- Holds one candle lamp under a ceiling lantern's plate and leads its wires through.
- Datum: centre of the face against the plate; x is the way the lamp leans.
- The plate is 1.2 mm thick. Its hole is 10.5 mm, with a notch 3.4 mm wide that reaches 7.2 mm from the centre along x.
- A 1/8 IPS nipple (10.3 mm, 27 threads an inch) goes up through the hole, and a second one holds the lamp, 45 degrees below level. Each needs 5 mm of thread.
- The lamp's sleeve is a 22 mm cup with a 15 mm flat on its closed end. It must not touch the plate.
- Two leads in a 6.8 mm sleeving pass through.
- A hand may push sideways on the bulb's tip with 20 N, 82 mm out from the datum. The lamp must not turn.
- It may pass 100 °C beside a 40 W bulb.
- 80,000 a year.

Two threaded mouths at an angle, joined by a wireway, make a small elbow that suits die casting. I choose A380 aluminium because zinc creeps under thread load at this heat. The threads are tapped after casting.

The body is a 15 mm ball with two 14.4 mm necks, which seat within the sleeve's 15 mm flat and leave about 2 mm of wall round the thread. Each mouth lies 7.5 mm from the ball's centre, enough to hold the sleeve's rounded edge about 6 mm off the plate. The 9.15 mm bores meet in the middle and pass the sleeving. The thread is 6.5 mm deep, so the nipple gets its 5 mm.

A key, 3 × 1.6 mm and 1 mm high, sits in the plate's notch. The push gives 20 × 82 = 1640 Nmm, or about 265 N at the key's 6.2 mm radius. Over 4.5 mm², with its corners rounded, that is 59 MPa in shear, well within the alloy, even without friction.

The part in OpenSCAD (millimetres):

```openscad
// Socket arm. A ball elbow with a wireway. Origin: the middle of the face on the plate.

$fn = 96;
eps = 0.01;

DRAFT = 3;
IPS = 10.3;
IPS_CORE = 9.15;
PUNCH_CORNER = 0.6;
ARM_TILT = 45;
ARM_BALL = 15;
ARM_NECK = 14.4;
ARM_LEG = 7.5;
ARM_BORE = 8.2;
ARM_TAP = 6.5;
KEY_CIRCLE = 6.2;
KEY_L = 1.6;
KEY_W = 3;
KEY_H = 1;
drilled = true;

module arm_mouth() {
    translate([0, 0, -ARM_LEG])
        rotate([0, 90 + ARM_TILT, 0])
            translate([0, 0, ARM_LEG])
                children();
}

module neck() {
    translate([0, 0, -ARM_LEG])
        cylinder(d = ARM_NECK, h = ARM_LEG);
}

// a key in the plate's notch aims the lamp
module key() {
    slope = tan(2 * DRAFT);
    translate([KEY_CIRCLE, 0, -eps])
        hull()
            for (x = [-1, 1], y = [-1, 1])
                translate([x * (KEY_L / 2 - PUNCH_CORNER), y * (KEY_W / 2 - PUNCH_CORNER), 0])
                    cylinder(
                        r1 = PUNCH_CORNER + eps * slope,
                        r2 = PUNCH_CORNER - KEY_H * slope,
                        h = KEY_H + eps
                    );
}

// tapped 1/8 IPS
module drill() {
    rotate_extrude()
        polygon([
            [0, eps],
            [IPS / 2, eps],
            [IPS / 2, -ARM_TAP],
            [IPS_CORE / 2, -ARM_TAP],
            [IPS_CORE / 2, -ARM_BORE],
            [0, -ARM_BORE - 0.3 * IPS_CORE]
        ]);
}

module arm() {
    difference() {
        union() {
            translate([0, 0, -ARM_LEG])
                sphere(d = ARM_BALL);
            neck();
            arm_mouth() neck();
            key();
        }
        if (drilled) {
            drill();
            arm_mouth() drill();
        }
    }
}

arm();
```
